One shelf under the hood carries the drive unit's electronics, about 4 kg. Origin above the drive axle's middle, x across, y forward, mm.

Four M6 rubber mounts: x ±220, y −179.1 and 111.1.

Units have M4 threads in their feet (spacing x×y, at centre): wheel controller 180×120 at (0,45); contactors 0×54 at (140,78) and (205,62); main fuse 90×0 at (−190,75); small fuses and diode 60×0 at (−212,35), (−212,−1), (212,−12) and (−140,−175); converter 110×0 at (−190,−68); relay 0×90 at (190,−105); resistor 145×0 at (−175,−140); precharge unit 0×64 at (−85,−72); tilt switch 32×0 at (110,−168).

Press-in board standoffs need 4.2 holes, 90×66 at (10,−100). Leads with 27 mm plugs pass at (±145,0) and (100,−110).

Free room: x ±320, y −199 to 137. Damp air, vibration. 20 a year.

Everything is fixed from one side or the other of a level shelf, so a flat plate does the job with no folds. It is laser cut from 5052 aluminium, 2.28 mm thick, which stands the damp without a coating. Aluminium also spreads the heat of the resistor and the controller, and the blank weighs only about 1 kg.

The plate measures 540 × 315 mm, from y −190 to 125. That leaves 9 mm behind and 12 mm in front for it to sway on its rubber mounts. The unit holes nearest an edge, at y −175, keep 15 mm to it.

The mounts get 6.6 mm holes and the units 4.5 mm holes, with their screws coming from below. Three holes of 40 mm take rubber grommets with a 32 mm bore, so a lead can be drawn through with its 27 mm plug on. The corners are rounded to 8 mm.

CAD program (build123d, mm):

```python
"""Electronics plate."""

from functools import cache
from build123d import *

GAUGE_13 = 2.28
TUBE = 31.75
CLEAR = {3: 3.4, 4: 4.5, 5: 5.5, 6: 6.6, 8: 9, 10: 11, 12: 13.5}  # clearance holes
SIDES = (-1, 1)
FRAME_REAR = -195
FRAME_MID = 127
POST_Y = (FRAME_REAR + TUBE / 2, FRAME_MID - TUBE / 2)
MOUNT_X = 220
SHELF_HALF, SHELF_REAR, SHELF_FRONT, SHELF_T = 270, -190, 125, GAUGE_13  # the electronics plate
MOTOR_LEAD_X = 145
SHELF_GROMMETS, SHELF_HOLE = ((-MOTOR_LEAD_X, 0), (MOTOR_LEAD_X, 0), (100, -110)), 40  # an M23 plug passes each grommet
WHEEL_CONTROLLER = ((200, 140, 58), (180, 120))
CONTACTOR = ((52, 66, 62), (0, 54))
FUSE_HOLDER = ((110, 36, 30), (90, 0))
BRANCH_FUSE = ((76, 28, 24), (60, 0))
CONVERTER = ((130, 90, 38), (110, 0))
SAFETY_RELAY = ((100, 110, 23), (0, 90))
RESISTOR = ((165, 40, 22), (145, 0))
PRECHARGE = ((40, 80, 30), (0, 64))
TILT_SWITCH = ((44, 30, 20), (32, 0))
ON_SHELF = {
    "Wheel controller": (WHEEL_CONTROLLER, [(0, 45)]),
    "Contactor": (CONTACTOR, [(140, 78), (205, 62)]),
    "Fuse holder": (FUSE_HOLDER, [(-190, 75)]),
    "Charge fuse": (BRANCH_FUSE, [(-212, 35)]),
    "Converter fuse": (BRANCH_FUSE, [(-212, -1)]),
    "Mower fuse": (BRANCH_FUSE, [(212, -12)]),
    "Converter": (CONVERTER, [(-190, -68)]),
    "Safety relay": (SAFETY_RELAY, [(190, -105)]),
    "Braking resistor": (RESISTOR, [(-175, -140)]),
    "Precharge unit": (PRECHARGE, [(-85, -72)]),
    "Charge diode": (BRANCH_FUSE, [(-140, -175)]),
    "Tilt switch": (TILT_SWITCH, [(110, -168)]),
}
BOARD_HOLES = (90, 66)
BOARD_AT = (10, -100)
STANDOFF_D = 4.2


def pattern_of(spacing, centre=(0, 0)):
    """The corners of a hole pattern; a spacing of 0 leaves one row."""
    xs, ys = ([-s / 2, s / 2] if s else [0] for s in spacing)
    return [(centre[0] + x, centre[1] + y) for x in xs for y in ys]


SHELF_UNIT_HOLES = [p for (_, spacing), spots in ON_SHELF.values() for spot in spots for p in pattern_of(spacing, spot)]
SHELF_MOUNTS = [(s * MOUNT_X, y) for s in SIDES for y in POST_Y]


@cache
def make_electronics_plate():
    with BuildPart() as plate:
        with BuildSketch():
            with Locations((0, (SHELF_REAR + SHELF_FRONT) / 2)):
                RectangleRounded(2 * SHELF_HALF, SHELF_FRONT - SHELF_REAR, 8)
            for d, points in ((CLEAR[6], SHELF_MOUNTS), (CLEAR[4], SHELF_UNIT_HOLES), (STANDOFF_D, pattern_of(BOARD_HOLES, BOARD_AT)), (SHELF_HOLE, SHELF_GROMMETS)):
                with Locations(*points):
                    Circle(d / 2, mode=Mode.SUBTRACT)
        extrude(amount=SHELF_T)
    return plate.part


result = make_electronics_plate()
```
